A toy robot's upper body swings up about a lift axis and turns about its own length as it goes. This part is the shaft that it turns on. All positions are along the shaft from the lift axis, upward positive.

- A nylon carrier holds it in a 6.12 mm bore from -6.2 to 20.7. It turns there and must not pull out.
- A toothed pinion, bore 6.14, fills the space from 20.7 to 26 and turns with it. The pinion's jaw reaches on to 27.7 and has a flat face 3.6 mm from the axis, toward the front.
- The body's socket is 10.1 mm across, from 34.5 to 66. An M2.5 screw enters from the front at 41.5; its tip stops 1.9 mm from the axis.
- A 1.6 mm push rod slides through the whole length.

A child can put 1.1 N m of bending on it. The body must face square to the pinion. 60,000 a year.

The shaft needs a small journal, a larger seat for the body and a clear hole from end to end. I turn it from thick-walled C45 tube and nickel-plate it.

The journal is 6 mm across up to 26 mm, where a step to 10 mm stops the pinion. With its 2 mm bore, the journal sees 1,100 / 20.9 = 53 MPa at the child's load, so steel has plenty in hand. A groove with a 5 mm neck just below the carrier takes a retaining clip.

A flat 3.6 mm from the axis, 1.9 mm long above the step, keys the pinion's jaw. It faces the same way as the tapped M2.5 cross hole, and milling both in one set-up keeps the body square.

From the top down to 39 mm the bore opens to 3 mm. This keeps the cross screw's thread and its burrs off the push rod, and still leaves 3.5 mm of wall for the thread. The lower mouth has a 60 degree centre for turning.

CAD program (build123d, mm):

```python
"""Spindle."""

import math
from build123d import *

DRAFT = 1  # degrees on walls
PLAY = 0.1
PIVOT_Z = 37.5  # lift axis above the floor
SPINDLE_D, SPINDLE_TOP, CROSS_SCREW_Z, CROSS_THREAD = 10, 103.5, 79, 2.5
ROD_BORE = 2
CARRIER_Y = (-6.2, 20.7)
SPINDLE_LOW, SPINDLE_END, SPINDLE_STEP, SPINDLE_FLAT = 6, -8.7, 26, (3.6, 1.9)  # the flat that clocks the pinion: from the axis, long
SPINDLE_TIP, SPINDLE_LEAD, SPINDLE_CENTRE = SPINDLE_TOP - PIVOT_Z - 0.3, (0.3, 0.5), 2.6  # lead-in: deep, long; centre hole
SPINDLE_RELIEF = (3, 39)  # across, down to: it keeps the cross screw and its thread's burrs off the push rod
SPINDLE_GROOVE = (5, CARRIER_Y[0] - PLAY - 0.8, CARRIER_Y[0] - PLAY)  # groove for a DIN 6799 clip 5


def spot(axis, u, v, w):
    """The point w along an axis and (u, v) across it: (y, z) for x, (x, z) for y, (x, y) for z."""
    return Vector({"x": (w, u, v), "y": (u, w, v), "z": (u, v, w)}[axis])


def rect(u0, u1, v0, v1, radius=0):
    return [(u0, v0, radius), (u1, v0, radius), (u1, v1, radius), (u0, v1, radius)]


def corners(points):
    """Each corner of an outline with its radius and the directions to the corners before and after it."""
    flat = [Vector(p[0], p[1]) for p in points]
    for k, p in enumerate(points):
        yield flat[k], p[2] if len(p) > 2 else 0, (flat[k - 1] - flat[k]).normalized(), (flat[(k + 1) % len(flat)] - flat[k]).normalized()


def inset(points, by):
    """An outline moved inward; its radii follow."""
    hand = math.copysign(1, sum(a[0] * b[1] - a[1] * b[0] for a, b in zip(points, [*points[1:], points[0]])))
    moved = []
    for corner, radius, back, on in corners(points):
        first, second = Vector(back.Y, -back.X) * hand, Vector(-on.Y, on.X) * hand
        new = corner + (first + second) * (by / (1 + first.dot(second)))
        moved.append((new.X, new.Y, radius and max(radius - math.copysign(1, on.cross(back).Z * hand) * by, 0.25)))
    return moved


def outline(axis, points, w):
    """A closed wire across an axis through corners (u, v) or (u, v, radius)."""
    runs = []
    for corner, radius, back, on in corners(points):
        half = math.acos(max(back.dot(on), -1)) / 2
        run = [corner + back * (radius / math.tan(half)), corner + (back + on).normalized() * (radius / math.sin(half) - radius), corner + on * (radius / math.tan(half))] if radius else [corner]
        runs.append([spot(axis, p.X, p.Y, w) for p in run])
    edges = []
    for run, following in zip(runs, [*runs[1:], runs[0]]):
        edges += [Edge.make_three_point_arc(*run)] if len(run) > 1 else []
        edges.append(Edge.make_line(run[-1], following[0]))
    return Wire(edges)


def facets(axis, levels):
    """A ruled loft through outlines: (w, corners) for each level."""
    return Solid.make_loft([outline(axis, points, w) for w, points in levels], ruled=True)


def prism(axis, points, start, end, draft=DRAFT):
    """An outline extruded from start to end, narrowing by its draft."""
    if draft:
        return facets(axis, [(start, points), (end, inset(points, abs(end - start) * math.tan(math.radians(draft))))])
    return Solid.extrude(Face(outline(axis, points, start)), spot(axis, 0, 0, end - start))


def rod(axis, at, d, start, end, draft=0):
    """A round of diameter d at start, narrowing by its draft toward end."""
    plane, length = Plane(spot(axis, *at, start), z_dir=spot(axis, 0, 0, end - start)), abs(end - start)
    return Solid.make_cone(d / 2, d / 2 - length * math.tan(math.radians(draft)), length, plane) if draft else Solid.make_cylinder(d / 2, length, plane)


def turned(axis, at, profile, angle=360):
    """A profile of (radius, w) or (radius, w, corner radius) revolved about an axis."""
    plane = Plane(spot(axis, *at, 0), x_dir=spot(axis, 1, 0, 0), z_dir=spot(axis, 0, 0, 1))
    return plane * Solid.revolve(Face(outline("y", profile, 0)), angle, Axis.Z)


def join(*solids):
    add(list(solids))


def cut(*solids):
    add(list(solids), mode=Mode.SUBTRACT)


(neck, start, end), (deep, long), (flat, flat_length), (relief, floor) = SPINDLE_GROOVE, SPINDLE_LEAD, SPINDLE_FLAT, SPINDLE_RELIEF
sunk, point = (SPINDLE_CENTRE - ROD_BORE) / 2 / math.tan(math.radians(30)), (relief - ROD_BORE) / 2 / math.tan(math.radians(59))
with BuildPart() as spindle:
    join(turned("z", (0, 0), [(ROD_BORE / 2, SPINDLE_END + sunk), (SPINDLE_CENTRE / 2, SPINDLE_END), (SPINDLE_LOW / 2 - deep, SPINDLE_END), (SPINDLE_LOW / 2, SPINDLE_END + long), (SPINDLE_LOW / 2, SPINDLE_STEP, 0.2),
                              (SPINDLE_D / 2, SPINDLE_STEP), (SPINDLE_D / 2, SPINDLE_TIP - long), (SPINDLE_D / 2 - deep, SPINDLE_TIP), (relief / 2 + 0.5, SPINDLE_TIP), (relief / 2, SPINDLE_TIP - 0.87),
                              (relief / 2, floor), (ROD_BORE / 2, floor - point)]))
    cut(turned("z", (0, 0), rect(neck / 2, SPINDLE_LOW, start, end)), rod("y", (0, CROSS_SCREW_Z - PIVOT_Z), CROSS_THREAD, -SPINDLE_D, 0),
        prism("z", rect(-SPINDLE_D, SPINDLE_D, -SPINDLE_D, -flat), SPINDLE_STEP - 1, SPINDLE_STEP + flat_length, 0))

result = spindle.part
```
